Hands push a mist chamber's flap inward, and this part hangs the flap on its 4 mm pin. Datum is the pin's axis with the flap shut. There is 294 of room along the pin, and a closing spring 8 across is coiled round it. A 3 mm clear panel, leaning back 19°, bears on a plane 7 in front of the axis, with M3 screws in clinch nuts at x = 0 and ±110, 13 down the slope. The panel's top is rolled back round the pin at 7 inside radius; 53.5 down the slope it bends upright, and it ends 109.3 below the axis. A 4 mm roller axle lies 23 forward and 114.3 down. After 100° of swing, a 20 mm holding electromagnet must grip the part at x = -90, 39 behind the axis and 10.2 below it; an inductive switch senses it at x = 90. The magnet pulls up to 45 N against 330 N mm of closing torque. Disinfectant mist wets everything. Yearly quantity: 200.

The magnet decides the material: 430 stainless is magnetic and stands the mist, while 304 would not be held. One 1 mm blank is laser cut, folded and passivated.

The strip's inner face stands 6 mm from the axis, which clears the spring, and its outer face at 7 carries the panel. An ear at each end is reamed to 5.5 after folding, so that the two plastic bushes line up. The ears measure 291 across; bush flanges of 0.75 leave 0.75 of play at each side. They run on as arms to the roller's axle, in 4.1 holes.

Two tongues, 24 wide, are bent 9° from the strip, because after 100° of swing the strip still dips 9° and the tongues must lie level. Holding takes 330 / 39 = 8.5 N. At the full 45 N a tongue's root sees about 45 × 12.5 / 4 = 140 MPa, so it can be set by hand yet stays put.

The model, in build123d:

```python
"""Cover hinge. Its ears run on as arms that carry the roller. Magnetic stainless steel: its two tongues lie level when the cover is right open,
and are set on assembly so that the magnet grips just before the flap's swing ends on its rubber stops.
Drawn about the pin, which is the x axis, with the leaning panel set upright: z runs up its slope and y out through it to the front, so x runs against the brief's."""

import math
from build123d import *

def sin(degrees):
    return math.sin(math.radians(degrees))


def cos(degrees):
    return math.cos(math.radians(degrees))


LINER, LINER_R = 1, 1  # sheet thickness and inside bend radius
CLINCH = {3: (4.2, 6.3, 1.5), 4: (5.4, 7.9, 2), 6: (8.7, 11, 4)}  # thread: hole, body diameter, body height
DEPTH = 550
KNEE_Z = 920
LEAN = 19
BUSH_D = 5.5
BUSH_FLANGE = 0.75
EAR_R = 6
FLAP_PLAY = 0.75
SPACER_L = 2
COVER_SWING = 100
ROLLER_D = 8
AXLE_HOLE = 4.1
HAND_W = 298
HAND_PIN_S = 53.5  # up the slope from the panel's bend, which is KNEE
HAND_PIN = (HAND_PIN_S * sin(LEAN) + (EAR_R + LINER) * cos(LEAN), HAND_PIN_S * cos(LEAN) - (EAR_R + LINER) * sin(LEAN))  # y and z from KNEE, here with y to the rear and z straight up
COVER_T = 3
COVER_FOOT = -61
COVER_SCREWS = [(x, -13) for x in (-110, 0, 110)]
COVER_ROOM, COVER_ROLLER = HAND_W - 2 * SPACER_L, (ROLLER_D / 2 - COVER_T, COVER_FOOT - 1 - ROLLER_D / 2)  # y and z, as for HAND_PIN
HINGE_DROP = 27.5
TONGUE_XS = (-90, 90)
TONGUE_W = 24
TONGUE_L = 24
KNEE = Location((0, -DEPTH / 2, KNEE_Z))
COVER_HINGE = KNEE * Location((0, *HAND_PIN), (-LEAN, 0, 180))


def wall(plane, points, thickness):
    """A flat wall on plane, its thickness along the plane's normal."""
    with BuildSketch(plane) as outline:
        Polygon(*points, align=None)
    extrude(outline.sketch, amount=thickness, dir=plane.z_dir)


def oblong(x0, x1, y0, y1):
    return [(x0, y0), (x1, y0), (x1, y1), (x0, y1)]


def bend(plane, start, end, angle, thickness, radius):
    """Bends a wall's edge (the metal on its left) toward the plane's normal. Gives the next wall's plane: its origin mid-edge, y away from the bend."""
    a, b = plane.from_local_coords(start), plane.from_local_coords(end)
    edge = Plane((a + b) / 2, a - b, plane.z_dir)
    axis = Axis(edge.origin + edge.z_dir * (thickness + radius if angle > 0 else -radius), edge.x_dir * math.copysign(1, angle))
    with BuildSketch(Plane(edge.origin, edge.x_dir, -edge.y_dir)) as cut_edge:
        Rectangle((a - b).length, thickness, align=(Align.CENTER, Align.MIN))
    revolve(cut_edge.sketch, axis, abs(angle))
    turned = lambda way: way.rotate(Axis((0, 0, 0), axis.direction), abs(angle))
    return Plane(axis.position + turned(edge.origin - axis.position), edge.x_dir, turned(edge.z_dir))


def flange(plane, start, end, angle, flat, thickness, radius, wider=0):
    """A bend and a square flange with this much flat; wider closes the corners of a box."""
    leg = bend(plane, start, end, angle, thickness, radius)
    half = math.dist(start, end) / 2 + wider
    wall(leg, oblong(-half, half, 0, flat), thickness)
    return leg


def pierce(plane, diameter, points, reach=4):
    """Round holes through the wall that lies on plane."""
    with BuildSketch(plane) as holes:
        with Locations(*points):
            Circle(diameter / 2)
    extrude(holes.sketch, amount=reach, both=True, mode=Mode.SUBTRACT)


def across(y):
    """The plane at y whose normal is -y; its coordinates are x and z."""
    return Plane.XZ.offset(-y)


def ear_x(room):
    """The outer face of the ears of a flap that fits a room of this width."""
    return room / 2 - FLAP_PLAY - BUSH_FLANGE


def ear_plane(room, way):
    return Plane.YZ.offset(way * (ear_x(room) - LINER / 2) - LINER / 2)


def hinged_leaf(room, drop, ear_drop=EAR_R, rise=EAR_R):
    """A strip on the +y side of the pin (the x axis), with an ear at each end, reamed H7 for a bush; it fits a room of this width."""
    half, back = ear_x(room) - LINER - LINER_R, across(EAR_R + LINER)
    with BuildPart() as leaf:
        wall(back, oblong(-half, half, -drop, rise), LINER)
        for way in (-1, 1):
            bend(back, *[(way * half, z) for z in (-ear_drop, rise)[::way]], 90, LINER, LINER_R)
            with BuildSketch(ear_plane(room, way)):
                Polygon(*oblong(0, EAR_R - LINER_R, -ear_drop, rise), align=None)
                Circle(EAR_R)
                Polygon(*oblong(EAR_R - LINER_R, 2 * EAR_R, -EAR_R, EAR_R), align=None, mode=Mode.SUBTRACT)
                Circle(BUSH_D / 2, mode=Mode.SUBTRACT)
            extrude(amount=LINER)
    return leaf.part


half, root = ear_x(COVER_ROOM), EAR_R - LINER_R
drawn = lambda y, z: tuple((COVER_HINGE.inverse() * KNEE * Location((0, y, z))).position)[1:]
axle = drawn(*COVER_ROLLER)
with BuildPart() as hinge:
    add(hinged_leaf(COVER_ROOM, HINGE_DROP, HINGE_DROP, 0))
    for way in (-1, 1):
        with BuildSketch(ear_plane(COVER_ROOM, way)):
            Polygon((-EAR_R, 0), (-EAR_R, -HINGE_DROP), drawn(COVER_ROLLER[0] + 9, COVER_FOOT + 6), drawn(COVER_ROLLER[0] + 3, COVER_ROLLER[1]), axle, (root, -HINGE_DROP), (root, -EAR_R), (0, -EAR_R), align=None)
            with Locations(axle):
                Circle(ROLLER_D / 2 - 0.25)
        extrude(amount=LINER)
    for x in TONGUE_XS:
        flange(across(EAR_R + LINER), (x - TONGUE_W / 2, -HINGE_DROP), (x + TONGUE_W / 2, -HINGE_DROP), 90 + LEAN - COVER_SWING, TONGUE_L, LINER, LINER_R)
    pierce(Plane.YZ, AXLE_HOLE, [axle], reach=half)
    pierce(across(EAR_R), CLINCH[3][0], COVER_SCREWS)

result = hinge.part
```
